The bracket carries one folding arm of a multicopter. Datum is the pivot axis, x outward, z up.

It is screwed between two decks at z = 16 and -11 mm, by four M2.5 screws each, 20 x 18 mm, centred at x = -26. The pivot post is 4.96 mm, 23 mm long under its head, with a 5.04 mm knurl beneath it. The arm's tail is 12.9 mm wide over its washers. A 19.5 mm collar, 3 mm above the pivot, faces the bracket 5.3 mm out; the arm stands 5° above level and folds down by up to 95°.

A level 4.85 mm latch pin at x = -10.5, z = 7.5 slides 12 mm inboard. Its spring seats at x = -36, with a 4 mm rod passing on behind. Motor leads pass below the rod.

Lift gives 8.9 N·m against the collar; downward the tail presses 560 N up on the pin. Outdoors; 3,000 a year.

Lift should go straight from collar to bracket. A U with 5 mm cheeks and a 13 mm fork does that: the tail fits with 0.1 mm of play, and the collar is too wide to enter.

Each cheek ends in a nose of 5 mm radius round the pivot, so the collar swings 0.3 mm clear. From 6.5 mm above the pivot, measured square to the raised arm, the nose becomes a flat pad, leaning back 5° to meet the collar. The contact is centred about 7.9 mm up, so the pads take 8.9 / 0.0079 = 1.1 kN.

The latch slots are 5 mm wide, with 3.3 mm of metal over the pin against the 560 N. They run 4 mm past the locked place, so the slot's end never stops the pin there. The 3 mm rear wall seats the spring and has a 4.2 mm hole for the rod and a bevelled 8 mm one for the leads.

I mill it from 6061, ream both cheeks in one pass and anodise it. Casting would need slides for either the fork or the slots.

CAD program (CadQuery, mm):

```python
"""Hinge bracket."""

import math
import cadquery as cq


def sin(degrees):
    return math.sin(math.radians(degrees))


def cos(degrees):
    return math.cos(math.radians(degrees))


def tan(degrees):
    return math.tan(math.radians(degrees))


ARM_RISE = 5
HUB_TOP = 347
PITCH = {2.5: 0.45, 3: 0.5, 4: 0.7}
EDGE_BREAK = 0.3
TOP_T = 1.5
HUB_GAP = 27
HINGE_SCREW_R, HINGE_SCREW_PITCH = 87.5, (20, 18)
HUB_FLOOR = HUB_TOP - TOP_T - HUB_GAP
PIVOT_R, PIVOT_DROP = 113.5, 17.5
PIVOT_D = 5
BRACKET_W, CHEEK_T = 23, 5
BRACKET_REAR, REAR_WALL, FORK_R = -39, 3, 3.2
NOSE_R, NOSE_TOP, NOSE_BACK, NECK_TOP = 5, 13.5, -4.5, 13.2
NOSE_PLAY, PAD_Z, FORK_LEAD_IN = 0.3, 6.5, 0.4  # the collar clears the nose but for a pad, high above the pivot
FOOT_FRONT, CHEEK_R, CHEEK_BEVEL = -12, 2, 0.4
NECK_R = 2.3  # backs the strip over the latch pin
NOTCH_X, NOTCH_DEPTH = (-32.5, -19.5), 2.5
LATCH_X, LATCH_Z, LATCH_D = -10.5, 7.5, 5
LATCH_TRAVEL, LATCH_OVERRUN = 12, 4
WINDOW_X, WINDOW_STEP_X, WINDOW_H, WINDOW_FLOOR = (-29, -11.5), -20, 5, -6
SIGHT_D, SIGHT_Z = 2, 7.2
ROD_HOLE_D, WIRE_HOLE_D, WIRE_HOLE_Z, WIRE_BEVEL = 4.2, 8, -3.5, 0.5
FOOT_THREAD_L = 5.5
PIVOT_Z = HUB_TOP - PIVOT_DROP
BRACKET_TOP, BRACKET_BOTTOM = PIVOT_DROP - TOP_T, HUB_FLOOR - PIVOT_Z
FORK_W = BRACKET_W - 2 * CHEEK_T
FEET = [(HINGE_SCREW_R - PIVOT_R + i * HINGE_SCREW_PITCH[0] / 2, j * HINGE_SCREW_PITCH[1] / 2) for i in (-1, 1) for j in (-1, 1)]
SLIDING_PLAY = 0.15
SLOT_Z = LATCH_Z - SLIDING_PLAY / 2  # the arm's weight keeps the pin against the roof of its slots
SPRING_SEAT = BRACKET_REAR + REAR_WALL
COLLAR_X = NOSE_R + NOSE_PLAY


def polar(radius, degrees):
    return radius * cos(degrees), radius * sin(degrees)


def tapped_holes(body, plane, points, d, depth):
    """Blind threads that start at the plane, with the tap drill's holes two pitches deeper."""
    return (
        body.copyWorkplane(cq.Workplane(plane))
        .pushPoints(points)
        .cboreHole(d - PITCH[d], d, depth, depth + 2 * PITCH[d])
    )


def cheek_outline():
    """The bracket from the side. The sleeve's collar swings clear of the nose, and stops on the pad at its top."""
    pad_x = COLLAR_X * cos(ARM_RISE) - PAD_Z * sin(ARM_RISE)
    pad_z = COLLAR_X * sin(ARM_RISE) + PAD_Z * cos(ARM_RISE)
    heel_angle = math.degrees(math.atan2(pad_z, pad_x) - math.acos(NOSE_R / math.hypot(pad_x, pad_z)))
    heel = polar(NOSE_R, heel_angle)
    brow = pad_x - (NOSE_TOP - pad_z) * tan(ARM_RISE)
    rear, front = NOTCH_X
    body = (
        cq.Workplane("XZ")
        .polyline([
            heel, (pad_x, pad_z), (brow, NOSE_TOP), (NOSE_BACK + 1.5, NOSE_TOP), (NOSE_BACK, NECK_TOP), (FOOT_FRONT, NECK_TOP),
            (FOOT_FRONT, BRACKET_TOP), (BRACKET_REAR, BRACKET_TOP), (BRACKET_REAR, BRACKET_BOTTOM),
            (FOOT_FRONT, BRACKET_BOTTOM), (FOOT_FRONT, -NOSE_R), (0, -NOSE_R),
        ])
        .threePointArc(polar(NOSE_R, (heel_angle - 90) / 2), heel)
        .close()
        .extrude(BRACKET_W / 2, both=True)
    )
    for (x, z), radius in (((brow, NOSE_TOP), CHEEK_R), ((NOSE_BACK + 1.5, NOSE_TOP), CHEEK_R), ((NOSE_BACK, NECK_TOP), CHEEK_R),
                           ((FOOT_FRONT, NECK_TOP), NECK_R), ((FOOT_FRONT, -NOSE_R), CHEEK_R)):
        body = body.edges(cq.selectors.NearestToPointSelector((x, 0, z))).fillet(radius)
    notches = (
        cq.Workplane("XZ")
        .pushPoints([((rear + front) / 2, BRACKET_TOP), ((rear + front) / 2, BRACKET_BOTTOM)])
        .rect(front - rear, 2 * NOTCH_DEPTH)
        .extrude(BRACKET_W, both=True)
        .edges("|Y")
        .fillet(CHEEK_R)
    )
    return body.cut(notches)


def cheek_windows():
    """The slot of the latch pin and the stepped lightening window."""
    rear, front = WINDOW_X
    slot = (
        cq.Workplane("XZ")
        .center(LATCH_X + (LATCH_OVERRUN - LATCH_TRAVEL) / 2, SLOT_Z)
        .slot2D(LATCH_TRAVEL + LATCH_OVERRUN + LATCH_D, LATCH_D)
        .extrude(BRACKET_W, both=True)
    )
    window = (
        cq.Workplane("XZ")
        .polyline([(rear, WINDOW_H / 2), (rear, WINDOW_FLOOR), (WINDOW_STEP_X, WINDOW_FLOOR), (WINDOW_STEP_X, -WINDOW_H / 2),
                   (front, -WINDOW_H / 2), (front, WINDOW_H / 2)])
        .close()
        .extrude(BRACKET_W, both=True)
        .edges("|Y")
        .fillet(CHEEK_R - 0.3)
    )
    return slot, window


bracket = cheek_outline()
for opening in cheek_windows():
    bracket = bracket.cut(opening)
bracket = bracket.faces("<Y or >Y").edges().chamfer(CHEEK_BEVEL)

pivot = cq.Workplane("XZ").circle(PIVOT_D / 2).extrude(BRACKET_W, both=True)
sight = cq.Workplane("XZ").center(0, SIGHT_Z).circle(SIGHT_D / 2).extrude(BRACKET_W, both=True)
bracket = bracket.cut(pivot).cut(sight)
# Lead-in on the side where the pivot post goes in
bracket = bracket.edges(cq.selectors.NearestToPointSelector((0, BRACKET_W / 2, 0))).chamfer(EDGE_BREAK)

fork = (
    cq.Workplane("XY", origin=(SPRING_SEAT, 0, 0))
    .box(-2 * BRACKET_REAR, FORK_W, 2 * HUB_GAP, centered=(False, True, True))
    .edges("|Z")
    .fillet(FORK_R)
)
# Lead-in for the tail and its washers
x, y = NOSE_R - FORK_LEAD_IN, FORK_W / 2
lead_in = (
    cq.Workplane("XY")
    .polyline([(x, y), (x, -y), (x + 1, -y - 1), (x + 1, y + 1)])
    .close()
    .extrude(HUB_GAP, both=True)
)
bracket = bracket.cut(fork).cut(lead_in)

rear_plane = cq.Workplane("YZ", origin=(BRACKET_REAR, 0, 0))
rod_hole = rear_plane.center(0, LATCH_Z).circle(ROD_HOLE_D / 2).extrude(REAR_WALL + FORK_R)
wire_hole = (
    cq.Workplane("YZ", origin=(BRACKET_REAR, 0, WIRE_HOLE_Z))
    .circle(WIRE_HOLE_D / 2)
    .extrude(REAR_WALL + FORK_R)
)
bracket = bracket.cut(rod_hole).cut(wire_hole)
bracket = bracket.edges(cq.selectors.NearestToPointSelector((BRACKET_REAR, 0, LATCH_Z))).chamfer(EDGE_BREAK)
# Both rims of the leads' hole are bevelled
for x, direction in ((BRACKET_REAR + WIRE_BEVEL, -1), (SPRING_SEAT - WIRE_BEVEL, 1)):
    bevel = cq.Solid.makeCone(
        WIRE_HOLE_D / 2, WIRE_HOLE_D / 2 + WIRE_BEVEL + 0.8, WIRE_BEVEL + 0.8,
        cq.Vector(x, 0, WIRE_HOLE_Z), cq.Vector(direction, 0, 0),
    )
    bracket = bracket.cut(cq.Workplane(obj=bevel))

# M2.5 in the feet; the upper front ones run out into the latch slots
top = cq.Plane(origin=(0, 0, BRACKET_TOP), xDir=(1, 0, 0), normal=(0, 0, 1))
bottom = cq.Plane(origin=(0, 0, BRACKET_BOTTOM), xDir=(1, 0, 0), normal=(0, 0, -1))
bracket = tapped_holes(bracket, top, FEET[:2], 2.5, FOOT_THREAD_L)
bracket = tapped_holes(bracket, bottom, FEET, 2.5, FOOT_THREAD_L)
bracket = bracket.copyWorkplane(cq.Workplane(top)).pushPoints(FEET[2:]).hole(2.5, BRACKET_TOP - LATCH_Z)

result = bracket
```
